This is the front wall of a sewer robot's camera: it holds the window and the lights, and closes the housing. Positions are from the lens axis; depths run forward from the housing's front face.

- The housing is 70 x 72 mm, with a 50 x 58 mm opening, a cord seal round it and M3 threads at (±30, ±31).
- The lens barrel is 20 mm across and reaches 9 mm forward. Its window is a glass disc, 28 x 3 mm.
- Twelve LEDs stand on a 43 mm circle, the first at 15 degrees. Each has a lens with a 5.95 mm stem and a 9.9 x 2 mm flange. LED light must not reach the window from inside.
- The LED board is 49 x 57 mm, with holes at (±19, ±23). It gives off up to 21 W.
- A 3 mm plate holds glass and lenses down. It has further M3 screws on a 54 mm circle, every 60 degrees.
- Front limit: 17 mm.
- 2 bar inside, 10 m of water outside.
- 120 a year.

Heat and light leakage decide this part. One clear pane over everything would carry LED light sideways into the lens. So the front is a solid wall with separate openings, milled from aluminium 6061-T6 on both sides.

It is 14 mm thick. A 6 mm deep pocket in the back takes the LED board, which is screwed flat against the remaining 8 mm so its heat passes straight into the metal.

The window sits in a 28.4 mm recess over an O-ring, with a 21 mm hole for the lens barrel. Each LED has a stepped hole: 10 mm across and 3.15 mm deep for lens flange and O-ring, then 6 mm through to the LED. On the 43 mm circle, 1.1 mm of metal is left between neighbouring recesses.

The six M3 threads for the plate lie between lenses, so that it presses evenly on their seals. They are blind, because a through hole would open a leak into the housing.

The model, in CadQuery:

```python
"""Camera front."""

from math import radians, tan
import cadquery as cq

LEAD_IN = 0.5
PITCH = {1.6: 0.35, 2: 0.4, 2.5: 0.45, 3: 0.5, 4: 0.7, 5: 0.8, 6: 1, 8: 1.25}  # ISO 261 coarse
CLEAR = {1.6: 1.8, 2: 2.4, 2.5: 2.9, 3: 3.4, 4: 4.5, 5: 5.5, 6: 6.6, 8: 9}  # ISO 273 medium
GROOVE = {1.5: (2.1, 1.15), 2: (2.7, 1.55)}  # O-ring cord: groove width and depth, 23% squeeze
GLASS_T = 3
GLASS_SEAT = GLASS_T + 0.2
CAMERA = (-32, 27)
CAMERA_SIDE = 35
CAMERA_H = 72
CAMERA_POCKET = (50, 58, 5.5)
FRONT, LED_SEAT, LED_PCD, LED_COUNT, WINDOW_D, WINDOW_RING, LENS_D = 41, 33, 43, 12, 28, 23, 20
LED_LENS_FLANGE = (10, 2)
LED_STEM = 6
FRONT_SCREWS = [(i * 30, j * 31) for i in (-1, 1) for j in (-1, 1)]
BEZEL_PCD = 54  # a screw in every second gap between lenses holds the bezel down on their seals
LED_BOARD_SCREWS = [(i * 19, j * 23) for i in (-1, 1) for j in (-1, 1)]


def tapped(d, engaged, point=140):
    """A blind thread for a screw that enters so far, on a core hole that is deeper again."""
    pitch = PITCH[d]
    thread, core = round(engaged + 1.5 * pitch + 0.1, 1), round(d - pitch, 2)
    depth = round(thread + 1.5 * pitch + 0.15, 1)
    tip = depth + core / 2 / tan(radians(point / 2))
    return (
        cq.Workplane("XZ")
        .polyline([(0, 0), (d / 2, 0), (d / 2, -thread), (core / 2, -thread), (core / 2, -depth), (0, -tip)])
        .close()
        .revolve(360, (0, 0, 0), (0, 1, 0))
        .val()
    )


def make_camera_front():
    """Holds the LEDs, their lenses and the window; z runs forward, and the housing's front face lies at z = 27."""
    flange, sunk = LED_LENS_FLANGE[0], LED_LENS_FLANGE[1] + GROOVE[1.5][1]
    w, h, r = CAMERA_POCKET
    back = cq.Workplane("XY", origin=(0, 0, CAMERA[1]))
    pocket = back.rect(w, h).extrude(LED_SEAT - CAMERA[1]).edges("|Z").fillet(r)
    front = (
        back.rect(2 * CAMERA_SIDE, CAMERA_H)
        .extrude(FRONT - CAMERA[1])
        .edges("|Z")
        .fillet(4)
        .cut(pocket)
    )

    # window seat with its lead-in
    front = (
        front.faces(">Z")
        .workplane()
        .cboreHole(LENS_D + 1, WINDOW_D + 0.4, GLASS_SEAT)
        .faces(">Z")
        .edges(cq.selectors.RadiusNthSelector(-1))
        .chamfer(LEAD_IN)
    )

    # face groove for the window's O-ring
    width, depth = GROOVE[1.5]
    gland = (
        cq.Workplane("XY", origin=(0, 0, FRONT - GLASS_T))
        .circle(WINDOW_RING / 2 + width)
        .circle(WINDOW_RING / 2)
        .extrude(-depth)
    )
    front = front.cut(gland)

    # LED lenses and front screws
    front = (
        front.faces(">Z")
        .workplane()
        .polarArray(LED_PCD / 2, 15, 360, LED_COUNT)
        .cboreHole(LED_STEM, flange, sunk)
        .faces(">Z")
        .workplane()
        .pushPoints(FRONT_SCREWS)
        .hole(CLEAR[3])
    )

    # threads for the bezel, from the front, and for the LED board, from the pocket
    bezel_thread, board_thread = tapped(3, 5), tapped(2, 3.4)
    bezel_holes = (
        cq.Workplane("XY", origin=(0, 0, FRONT))
        .polarArray(BEZEL_PCD / 2, 0, 360, LED_COUNT // 2)
        .eachpoint(lambda loc: bezel_thread.moved(loc))
    )
    board_holes = (
        cq.Workplane(cq.Plane((0, 0, LED_SEAT), (1, 0, 0), (0, 0, -1)))
        .pushPoints(LED_BOARD_SCREWS)
        .eachpoint(lambda loc: board_thread.moved(loc))
    )
    return front.cut(bezel_holes).cut(board_holes)


result = make_camera_front()
```
